Under each folding arm of a 160 g drone, this piece closes the arm's hollow inner link, stands the aircraft on the floor 25.3 mm below their seam, and seats the springs of two click stops. From the shoulder axis on the seam, x outward, the link's rim, 1.1 mm wide, runs from an 8.5 mm radius to 7.5 mm at x 36, but on the side away from the tenon it is cut away from x 16.5 outward, and on round the elbow's end; it has a screw boss at x 12.5, a 4.1 mm post at x 36 that reaches 0.9 mm below the seam, both for 1.7 mm screws from below, and a 3 × 1 mm tenon at x 36, y +5.6 or −5.6 by hand. Both plungers are 3.8 mm square and 8 mm long, move in by 1.2 mm, and have springs 3.6 mm across and 9 mm long pressing 16 N, or 22 N when pushed in: one lies 2 mm above the seam with its tail at x −1.7 and a 1.7 mm slot, 1.2 to 5.7 mm from the tail, to hold it while the arm is loose, the other stands at x 31.1 with its tail 6.9 mm below. A knock can put 12 N on the foot; 400,000 a year.

One ABS moulding does all three jobs, and at 400,000 a year one mould for both hands is worth having. So it has a mortise on each side of the elbow, and either tenon finds its place.

The plate is 1.1 mm thick. Under the elbow it dips by 0.9 mm to take the post's end at full thickness.

The leg stands at x 26 and runs into the upright plunger's housing. It is 9.6 × 7.6 mm at the top, tapers by 3° and is cored to a 1.1 mm wall, 1.0 to 1.3 mm beside the housing's well and up to 2 mm below it, so it hardly sinks and pulls off the core easily. A 12 N push is slight for the leg itself, about 6 MPa at its root. Toward the link's open side, though, the plate has no rim to bear on: at worst the push levers on the edge of the post's flat end, 1.75 mm from its axis inside a 0.3 mm chamfer, and pulls the elbow's 6 mm screw by 12 × 24.4 / 1.75 = about 170 N. Its 4.3 mm of full thread in the post hold about π × 1.5 × 4.3 × 20 = 400 N in ABS, but its 3.2 mm head then presses on 4.8 mm² of the plate with 170 / 4.8 = 35 MPa, near the 40 MPa or so at which ABS yields. Try that push on a first arm before the mould is released.

Beside it a square well, 15.9 mm deep, holds the upright spring and plunger. The lying pair has a 4 mm channel on the plate, whose end wall at x 7.3 takes the spring's 16 N, and 22 N when the plunger is pushed in. A small peg in the plunger's slot keeps that plunger from shooting out before the arm is fitted.

The model, in CadQuery:

```python
"""Root cover. The origin lies on the floor, under the shoulder's axis; the seam is at z = 25.3."""

import math
import cadquery as cq

WALL = 1.1
RIB = 0.9
RIB_DRAFT = 0.5
PLAY = 0.1
SHELL_SCREW = dict(d=1.7, head=3.2, high=1.4, pilot=1.3, clear=2, boss=3.6, bore=3.7)
ROOT_L = 36
SHOULDER_R, ELBOW_R = 8.5, 7.5
ROOT_Z0 = 24.2
ROOT_SEAM = 25.3
ROOT_Z1 = 33.2
POCKET_PLAY = 0.3
POST_D = 4.2
POST_SEAT = 0.9
TENON = (3, 1)
ROOT_SCREW_X = 12.5
LEG_X, LEG, LEG_DRAFT = 26, (9.6, 7.6, 3.4), 3
BEAM_W = 10
BEAM_Z0 = 25.5
DETENT_SPRING = dict(wire=0.6, outer=3.6, active_coils=9, free_length=12, fitted_length=9)
PLUNGER_W = 3.8
PLUNGER_L = 8
NOSE_RAMP = 30
NOSE_R = 1
NOSE_LIFT = 0.7
PEG, PEG_AT, CHANNEL_H, BRACE_H, WELL_R = (2.2, 1.4, 2.4), 3, 3.2, 2, 4.9
GUIDE_W = PLUNGER_W + 2 * PLAY
RIDGE_R, RIDGE_Z = (face + NOSE_LIFT + NOSE_R * (1 / math.cos(math.radians(NOSE_RAMP)) - 1) for face in (SHOULDER_R + POCKET_PLAY, BEAM_Z0))


def lean(height, angle):
    return abs(height) * math.tan(math.radians(angle))


def oblong(length, width, radius, inset=0):
    """A rectangle with round corners, moved inward by inset."""
    return cq.Sketch().rect(length - 2 * inset, width - 2 * inset).vertices().fillet(radius - inset)


def walled(size, *levels):
    """A solid through that oblong at each (z, inset)."""
    sections = [oblong(*size, inset).moved(cq.Location(cq.Vector(0, 0, z))) for z, inset in levels]
    return cq.Workplane("XY").placeSketch(*sections).loft(ruled=True)


def post(d, root, tip, draft=RIB_DRAFT):
    """A round post or core, d across at z = tip and wider at z = root."""
    return cq.Workplane(obj=cq.Solid.makeCone(
        d / 2 + lean(tip - root, draft), d / 2, abs(tip - root), cq.Vector(0, 0, root), cq.Vector(0, 0, tip - root)
    ))


def rib(length, width, root, tip, draft=RIB_DRAFT):
    """A rib or a blade of steel, length by width at z = tip and larger at z = root."""
    more = 2 * lean(tip - root, draft)
    return (
        cq.Workplane("XY", origin=(0, 0, root))
        .rect(length + more, width + more)
        .workplane(offset=tip - root)
        .rect(length, width)
        .loft(ruled=True)
    )


ROOT_TAPER = math.asin((SHOULDER_R - ELBOW_R) / ROOT_L)


def root_outline(inset, z):
    shoulder, elbow = SHOULDER_R - inset, ELBOW_R - inset
    ax, ay = shoulder * math.sin(ROOT_TAPER), shoulder * math.cos(ROOT_TAPER)
    bx, by = ROOT_L + elbow * math.sin(ROOT_TAPER), elbow * math.cos(ROOT_TAPER)
    return (
        cq.Workplane("XY", origin=(0, 0, z))
        .moveTo(ax, ay)
        .threePointArc((-shoulder, 0), (ax, -ay))
        .lineTo(bx, -by)
        .threePointArc((ROOT_L + elbow, 0), (bx, by))
        .close()
        .val()
    )


def root_form(*levels):
    return cq.Workplane(obj=cq.Solid.makeLoft([root_outline(inset, z) for z, inset in levels], True))


TENON_AT = (ROOT_L, BEAM_W / 2 + PLAY + TENON[1] / 2)
POST_Z = ROOT_SEAM - POST_SEAT
PLUNGER_X = PLUNGER_L - RIDGE_R  # the tail of the shoulder's plunger


def well(wall=0):
    """The elbow's spring and plunger stand in it, beside the leg."""
    side = GUIDE_W - PLAY + 2 * wall
    bottom = RIDGE_Z - PLUNGER_L - DETENT_SPRING["fitted_length"] - wall
    return rib(side, side, ROOT_SEAM, bottom).translate((ROOT_L - WELL_R, 0, 0))


def leg(wall=0):
    taper = lean(ROOT_SEAM, LEG_DRAFT)
    if not wall:
        return walled(LEG, (ROOT_SEAM, 0), (0.7, taper), (0, taper + 0.6)).translate((LEG_X, 0, 0))
    beside_well = rib(GUIDE_W + 2 * wall, 20, 0, ROOT_SEAM).translate((ROOT_L - WELL_R, 0, 0))
    return walled(LEG, (ROOT_SEAM, wall), (wall, wall + taper)).translate((LEG_X, 0, 0)).cut(beside_well)


def make_root_cover():
    """With the leg, and the seats of both detents."""
    spring_seat, channel_top = PLUNGER_X + DETENT_SPRING["fitted_length"], ROOT_SEAM + CHANNEL_H
    cover = (
        root_form((ROOT_Z0, 0.5), (ROOT_Z0 + 0.5, 0.02), (ROOT_SEAM, 0))
        .union(leg())
        .union(well(RIB))
        # a pad takes the post's end
        .union(post(2 * (ELBOW_R - WALL), ROOT_Z0, ROOT_Z0 - POST_SEAT, 30).translate((ROOT_L, 0, 0)))
        .cut(leg(WALL))
        .cut(well())
    )
    lip = (
        root_form((ROOT_SEAM, WALL + PLAY), (ROOT_SEAM + 1.2, WALL + 2 * PLAY))
        .cut(root_form((ROOT_SEAM, WALL + 1), (ROOT_SEAM + 1.2, WALL + 1)))
        .intersect(
            cq.Workplane("XY", origin=(-10, -10, ROOT_Z0))
            .box(ROOT_SCREW_X + 10, 20, ROOT_Z1 - ROOT_Z0, centered=False)
        )
    )
    cover = cover.union(lip)

    # channel of the shoulder's spring and plunger
    cover = cover.union(rib(2 * spring_seat + 0.2, GUIDE_W + 2 * RIB, ROOT_SEAM, channel_top).translate((WALL, 0, 0)))
    # its walls run on past the screw, low enough for the motor's wires to pass above
    brace = rib(2 * (ROOT_SCREW_X - spring_seat - PLAY), WALL, ROOT_SEAM, ROOT_SEAM + BRACE_H)
    for side in (1, -1):
        cover = cover.union(brace.translate((ROOT_SCREW_X, side * (GUIDE_W + WALL) / 2, 0)))
    cover = cover.cut(
        rib(2 * (SHOULDER_R + WALL), GUIDE_W, channel_top, ROOT_SEAM).translate((spring_seat - SHOULDER_R - WALL, 0, 0))
    )
    # keeps that plunger in until the arm is in its pocket
    cover = cover.union(rib(*PEG[:2], ROOT_SEAM, ROOT_SEAM + PEG[2]).translate((PLUNGER_X - PEG_AT, 0, 0)))

    cover = cover.cut(post(POST_D, ROOT_SEAM, POST_Z, 2).translate((ROOT_L, 0, 0)))
    for x in (ROOT_L, ROOT_SCREW_X):
        cover = cover.cut(post(SHELL_SCREW["clear"], ROOT_Z0 - POST_SEAT, ROOT_SEAM).translate((x, 0, 0)))
    # a mortise for either hand
    mortise = rib(TENON[0] + 2 * PLAY, TENON[1] + 2 * PLAY, ROOT_Z0 - POST_SEAT, ROOT_SEAM)
    for side in (1, -1):
        cover = cover.cut(mortise.translate((TENON_AT[0], side * TENON_AT[1], 0)))
    return cover


result = make_root_cover()
```
